- Joins a small drive to the steel tube that carries it, on a therapy machine's forearm.
- Datum: the drive's output axis z; x along its tail; y = 0 on the frame's flat mounting face. The frame is 12 mm thick (z = −6 to 6), and 1 mm chamfers leave 10 mm of the face flat. This piece lies at negative y.
- The frame has M5 threads at x = 75 and 111, and 5 mm dowel holes at x = 64 and 102.
- At x = 56 the frame bulges past its face, with a 2 mm radius in the corner.
- The tube is flat-oval, 27 × 12 mm, parallel to z. Its centre is at x = 88, y = −17, its long side along y. The joint with it is permanent.
- Load: about 28 N m round the y axis, from 9 kg on an overhanging support. No play is allowed, as the load reverses.
- Indoors. 150 a year.

The moment acts round the normal of the mounting face, so it tries to slide the joint rather than open it. Screws in clearance holes would shift, so the two dowels take it: 28 N m over 38 mm is 740 N each. In a bracket 8 mm thick that is 740 / (5 × 8) = 18 MPa. Their holes are reamed together with the frame, which removes the play. Two 5.5 mm holes let M5 screws hold the faces together.

The tube is steel and the joint permanent, so the bracket is weldable S235, milled to 59 × 12 × 8 mm. A round saddle, 6.05 mm in radius and 4.5 mm deep, receives the tube's narrow side. It places the tube before welding and leaves 3.5 mm of steel behind it.

The bracket begins at x = 58, just clear of the radius in the frame's corner, and ends 6 mm past the last screw.

CAD program (build123d, mm):

```python
"""Wrist bracket. In the drive's own coordinates."""

from build123d import *

ARM_Y = 97
BAND_R = 56
BAND_T = 12
MOUNT_X, MOUNT_DOWELS = (75, 111), (64, 102)
TUBE_Y = 80
TUBE_Z = -88
INNER_TUBE = (27, 12, 2.5)
WRIST_BRACKET_T = 8
DOWN = (Align.CENTER, Align.CENTER, Align.MAX)
Y = Vector(0, 1, 0)
Z = Vector(0, 0, 1)


def at(point, out=Z, x=None):
    """A place whose z points out of the work."""
    return Location(Plane(point, x_dir=x, z_dir=out))


def drill(d, depth, lead=0):
    """A hole down from each place, with its lead-in chamfer."""
    Cylinder(d / 2, depth, align=DOWN, mode=Mode.SUBTRACT)
    if lead:
        Cone(d / 2, d / 2 + lead, lead, align=DOWN, mode=Mode.SUBTRACT)


def outline(points, plane=Plane.XY):
    """A closed sketch through points (x, y) or (x, y, corner radius)."""
    with BuildSketch(plane) as sketch:
        Polygon(*[p[:2] for p in points], align=None)
        for p in points:
            if len(p) > 2:
                fillet(sketch.vertices().sort_by_distance((p[0], p[1], 0))[0], p[2])
    return sketch.sketch


HALF_BAND = BAND_T / 2

with BuildPart() as bracket:
    with BuildSketch():
        add(outline([(BAND_R + 2, 0), (BAND_R + 2, -WRIST_BRACKET_T, 3), (MOUNT_X[1] + 6, -WRIST_BRACKET_T, 1), (MOUNT_X[1] + 6, 0)]))
        with Locations((-TUBE_Z, TUBE_Y - ARM_Y)):
            SlotOverall(INNER_TUBE[0] + 0.1, INNER_TUBE[1] + 0.1, rotation=90, mode=Mode.SUBTRACT)
    extrude(amount=HALF_BAND, both=True)
    with Locations(*[at((x, 0, 0), Y) for x in MOUNT_X]):
        drill(5.5, WRIST_BRACKET_T)
    with Locations(*[at((x, 0, 0), Y) for x in MOUNT_DOWELS]):
        drill(5, WRIST_BRACKET_T)  # reamed together with the frame: the dowels carry the overhanging support's moment

result = bracket.part
```
